The last axis of a robot wrist has its motor beside the gear unit. One gear on the unit's input shaft must halve the motor's speed. Datum: the shoulder of that shaft, z toward its free end; mm.

- Shaft: Ø19 from z 0 to 17, with a 6 × 6 × 14 key from z 0 to 14 and an M6 thread in its end. A Ø22 washer is to clamp the gear against the shoulder.
- Motor pinion: module 1.5, 26 teeth, 20°, axis 58.5 away, teeth from z 5 to 19.
- The gear unit's back stands at z −1.
- The room is Ø86 and ends at z 27.
- Peak torque 12.5 N m at up to 2430 rpm, in grease, both directions.
- Yearly need: 400.

Half the speed of 26 teeth asks for 52, which also fits the centre distance: 1.5 × 78 / 2 = 58.5. The tip circle is 81 mm and clears the room by 2.5 mm all round.

The peak tooth force is 12.5 / 0.039 = 320 N, little for a 12 mm face. Case-hardened 16MnCr5 is chosen for wear under constant reversals. The gear is turned, broached, hobbed and hardened, and its bore is ground last.

The teeth run from z 6 to 18, 1 mm inside the pinion at each end, so small errors along the shaft cost no contact. A hub of 32 mm fills the way from the shoulder to the teeth and keeps the rim 7 mm off the gear unit.

The gear ends 1 mm past the shaft, so the washer presses on the gear and not on the shaft. The keyway runs right through for broaching and leaves 3.8 mm of hub above it.

The part in CadQuery (millimetres):

```python
"""Hand gear. Here z counts from the gear unit's far face, so the shoulder, the brief's z 0, lies at z 63; z points the same way."""

import math
import cadquery as cq


def polar(radius, angle):
    return radius * math.cos(math.radians(angle)), radius * math.sin(math.radians(angle))


MOTOR_SHAFT_D = 19
SHORT_KEY = (6, 6, 14)


def keyway_top(shaft_d, key):
    return shaft_d / 2 + 0.4 * key[1] + 0.3


def keyway(shaft_d, key, low, high):
    return (
        cq.Workplane("XY", origin=(0, 0, low))
        .rect(keyway_top(shaft_d, key), key[0], centered=(False, True))
        .extrude(high - low)
    )


HAND_MODULE = 1.5
HAND_GEAR_TEETH = 52
PRESSURE_ANGLE, BACKLASH = 20, 0.1
HAND_GEAR_Z, HAND_HUB_D = (63, 69, 81), 32  # shoulder, teeth from and to


def gear_outline(module, teeth, level):
    """Involute teeth as the hob leaves them, with a tooth on +x."""
    pitch, pressure = module * teeth / 2, math.radians(PRESSURE_ANGLE)
    base, root, tip = pitch * math.cos(pressure), pitch - 1.25 * module, pitch + module
    involute = lambda angle: math.tan(angle) - angle
    half = lambda r: math.degrees((math.pi * module / 2 - BACKLASH) / 2 / pitch + involute(pressure) - involute(math.acos(min(base / r, 1))))
    start = max(base, root + 0.3 * module)
    flank = [(r, half(r)) for r in (start, (start + tip) / 2, tip)]
    foot = (root, half(start) + math.degrees(0.2 * module / root))

    wire = cq.Workplane("XY", origin=(0, 0, level)).moveTo(*polar(foot[0], -foot[1]))
    for k in range(teeth):
        turn = k * 360 / teeth
        left = [polar(r, turn - a) for r, a in flank]
        right = [polar(r, turn + a) for r, a in flank[::-1]]
        if k:
            wire = wire.lineTo(*polar(foot[0], turn - foot[1]))
        wire = (
            wire.lineTo(*left[0])
            .threePointArc(left[1], left[2])
            .threePointArc(polar(tip, turn), right[0])
            .threePointArc(right[1], right[2])
            .lineTo(*polar(foot[0], turn + foot[1]))
        )
    return wire.close()


shoulder, low, high = HAND_GEAR_Z

teeth = gear_outline(HAND_MODULE, HAND_GEAR_TEETH, low).extrude(high - low)

gear = (
    cq.Workplane("XY", origin=(0, 0, shoulder))
    .circle(HAND_HUB_D / 2)
    .extrude(low - shoulder)
    .union(teeth)
    .faces("<Z")
    .workplane()
    .hole(MOTOR_SHAFT_D)
    .faces("<Z")
    .edges(cq.selectors.RadiusNthSelector(0))
    .chamfer(0.5)
    .cut(keyway(MOTOR_SHAFT_D, SHORT_KEY, shoulder, high))
)

result = gear
```
